The last piece of a six-axis arm: grippers bolt to it, and it turns with the final reducer.

- Tool side: ISO 9409-1-40-4-M6, meaning four M6 on a 40 mm circle, a 25 mm centring recess and a 6 mm dowel hole.
- Reducer side (Z = 0): an output face of 50 mm diameter with eight M3 threads, 7 mm deep, on a 42 mm circle, turned 22.5° from the M6 holes. An O-ring surrounds an 8 mm hole in its middle, which this part must close.
- The fixed housing ends 2 mm behind Z = 0. It is 77 mm across and holds a shaft seal of 58 mm outside diameter, which wants shelter from dust.
- Torque 18 N m at peak, payload 5 kg.
- The tool face should lie no more than 15 mm ahead of Z = 0, as every millimetre loads the wrist.
- A notch is needed for zeroing. A 4 mm key drops into it and into the housing's own notch, 4 mm wide and 2.5 mm deep in the rim, which lines up with an M6 hole at zero.
- Tools are changed often, sometimes with wet hands.

Threads that are used at every tool change, and a bare face that gets wet, call for stainless steel. Grade 303 turns well, and the part is round, so it is turned from both ends and then drilled.

It is 12.5 mm thick. The 25 mm recess goes 6 mm deep and leaves a closed 6.5 mm web, which seals the reducer's hole against the O-ring. On the back a skirt reaches 1.2 mm over the 50 mm output and centres the flange. At 62 mm diameter it also covers the 58 mm seal, and runs 0.8 mm clear of the housing.

The M3 heads sink 6 mm, below the tool face, and M3×12 screws bite 5.5 mm. At 18 N m each carries 18 / 0.021 / 8 = 107 N, which friction holds. Between the 6 mm counterbores and the M6 threads 2 mm of steel remains. The M6 threads run right through to the reducer's face, so a tool screw may enter them by 12 mm at most: a longer one would press on the reducer and push the flange off it. A 4 mm notch in the 77 mm rim takes the zeroing key.

CAD program (CadQuery, mm):

```python
"""Tool flange."""

import math
import cadquery as cq

TOOL_FACE = 95
LEAD = 0.5
CLEAR = {3: 3.4, 4: 4.5, 5: 5.5}
COUNTERBORE = {3: 6, 4: 8, 5: 10}
DRILL_POINT = 140
CUP_OUTPUT = 50
CUP_OUTPUT_PCD = 42
CUP_LENGTH = 22.5
CUP_SCREWS = 8
NOSE = 77
TOOL_NECK, TOOL_DISC = 62, 86
TOOL_PCD, TOOL_RECESS, TOOL_RECESS_DEPTH, TOOL_DOWEL = 40, 25, 6, 6  # ISO 9409-1-40-4-M6
CUP_SEAT = 60
WRIST_KEY = 4

TOOL_SEAT = CUP_SEAT + CUP_LENGTH
TOOL_LENGTH, TOOL_STEP = TOOL_FACE - TOOL_SEAT, TOOL_DISC - TOOL_SEAT

# turned body
flange = (
    cq.Workplane("XZ")
    .polyline([
        (0, 0), (CUP_OUTPUT / 2, 0), (CUP_OUTPUT / 2, -1.2), (TOOL_NECK / 2, -1.2),
        (TOOL_NECK / 2, TOOL_STEP), (NOSE / 2, TOOL_STEP), (NOSE / 2, TOOL_LENGTH),
        (TOOL_RECESS / 2, TOOL_LENGTH), (TOOL_RECESS / 2, TOOL_LENGTH - TOOL_RECESS_DEPTH),
        (0, TOOL_LENGTH - TOOL_RECESS_DEPTH),
    ])
    .close()
    .revolve(360, (0, 0), (0, 1))
)
outermost = cq.selectors.RadiusNthSelector(-1)
innermost = cq.selectors.RadiusNthSelector(0)
flange = flange.edges("%CIRCLE").edges(outermost).edges("<Z").chamfer(LEAD)
flange = flange.faces(">Z").edges(outermost).chamfer(0.8)
flange = flange.faces(">Z").edges(innermost).chamfer(LEAD)
flange = flange.faces("<Z").edges().chamfer(0.3)

# screws
flange = (
    flange.faces(">Z").workplane(origin=(0, 0, TOOL_LENGTH))
    .polarArray(CUP_OUTPUT_PCD / 2, 180 / CUP_SCREWS, 360, CUP_SCREWS)
    .cboreHole(CLEAR[3], COUNTERBORE[3], 6)
)

# ISO 9409-1 tool screws
flange = (
    flange.faces(">Z").workplane(origin=(0, 0, TOOL_LENGTH))
    .polarArray(TOOL_PCD / 2, 0, 360, 4)
    .hole(6)
)

# ISO 9409-1 dowel
dowel_bottom = TOOL_LENGTH - 8
dowel_point = TOOL_DOWEL / 2 / math.tan(math.radians(DRILL_POINT / 2))
dowel = (
    cq.Workplane("XZ")
    .moveTo(0, dowel_bottom - dowel_point)
    .lineTo(TOOL_DOWEL / 2, dowel_bottom)
    .lineTo(TOOL_DOWEL / 2, TOOL_LENGTH + 0.1)
    .lineTo(0, TOOL_LENGTH + 0.1)
    .close()
    .revolve(360, (0, 0), (0, 1))
    .translate((TOOL_PCD / 2, 0, 0))
    .rotate((0, 0, 0), (0, 0, 1), 45)
)

# zeroing notch, open toward the edge
run = 6
notch = (
    cq.Workplane("XY", origin=((NOSE - 1) / 2 + run / 2, 0, TOOL_STEP - 0.2))
    .slot2D(run + WRIST_KEY, WRIST_KEY)
    .extrude(TOOL_LENGTH + 1 - (TOOL_STEP - 0.2))
)

result = flange.cut(dowel).cut(notch)
```
